Two pale fangs hang under the head of a display spider, fixed and purely for show. They should read as hard, blunt tusks with about 120 mm showing.

Datum: the centre of the fang's root, with its length measured from there outward. The fang comes through a 52 mm round hole in foam 25 mm thick. A steel rod, 8 mm in diameter, lies on the same axis and reaches 30 mm past the datum; it has to carry the fang, because the foam is too soft to.

There is no motion here, only knocks from cleaning. Visitors may touch it, so no sharp tip. Keep it light, as it hangs far out on thin rods. Total length up to 180 mm. We need 40 a year, in damp air.

Forty a year does not pay for an injection mould, and a hollow tapered body with a socket inside would need a difficult core. Printed in PA12 powder it is one piece, then painted.

The first 52 mm is a cylinder of 52 mm diameter that fills the hole. From there it tapers to a blunt end, 18 mm across, at 155 mm.

The wall is 2.5 mm, which keeps it light. Inside, a boss rises from a 5 mm thick root to hold the steel rod. Its bore is 8.7 mm wide and 30 mm deep: 0.35 mm of glue all round, with a floor for the rod to stop on. The boss is thickest at the root, where a knock on the tip bends it most.

Loose powder has to leave the hollow body. A 6 mm hole through the floor of the bore lets some of it out, and the rod then covers that hole, so nothing shows. But this hole opens 27.5 mm above the inner face of the root, so with the root held down about 42 cm³ of powder, some 20 g, would stay in the ring round the boss. So a second 6 mm hole goes right through the root, 16 mm from the axis, between boss and wall; it lies behind the foam and doesn't show either.

CAD program (CadQuery, mm):

```python
"""Fang. Hollow; its root is glued into the foam and over the end of the steel rod. The floor of that seat and the root each have a hole for powder."""

import cadquery as cq

RIB_D = 8
FANG_HOLE = 52
FANG = [(52, 52), (85, 49), (120, 41), (145, 31), (155, 18)]  # along, diameter
FANG_PRONG = 30
ROOT_OUTLET = 16  # from the axis to the powder hole in the root, between boss and wall
PRINT_WALL, GLUE_GAP = 2.5, 0.7

r, seat, outlet, boss = FANG_HOLE / 2, (RIB_D + GLUE_GAP) / 2, RIB_D / 2 - 1, FANG_PRONG + PRINT_WALL
outside = [(d / 2, z) for z, d in FANG]
inside = [(radius - PRINT_WALL, z) for radius, z in outside[:-1]]

fang = (
    cq.Workplane("XZ")
    .moveTo(*outside[0])
    .spline(outside[1:], includeCurrent=True)
    .lineTo(0, outside[-1][1])
    .lineTo(0, inside[-1][1])
    .lineTo(*inside[-1])
    .spline(inside[-2::-1], includeCurrent=True)
    .lineTo(r - PRINT_WALL, 2 * PRINT_WALL)
    .lineTo(seat + 2 * PRINT_WALL, 2 * PRINT_WALL)
    .lineTo(seat + PRINT_WALL, boss)
    .lineTo(outlet, boss)
    .lineTo(outlet, FANG_PRONG)
    .lineTo(seat, FANG_PRONG)
    .lineTo(seat, 1)
    .lineTo(seat + 1, 0)
    .lineTo(r - 1, 0)
    .lineTo(r, 1)
    .close()
    .revolve(360, (0, 0, 0), (0, 1, 0))
)
powder_hole = cq.Workplane("XY").center(ROOT_OUTLET, 0).circle(outlet).extrude(FANG_PRONG / 2, both=True)
fang = fang.cut(powder_hole)  # half of it lies below the root, so it ends in the hollow

result = fang
```
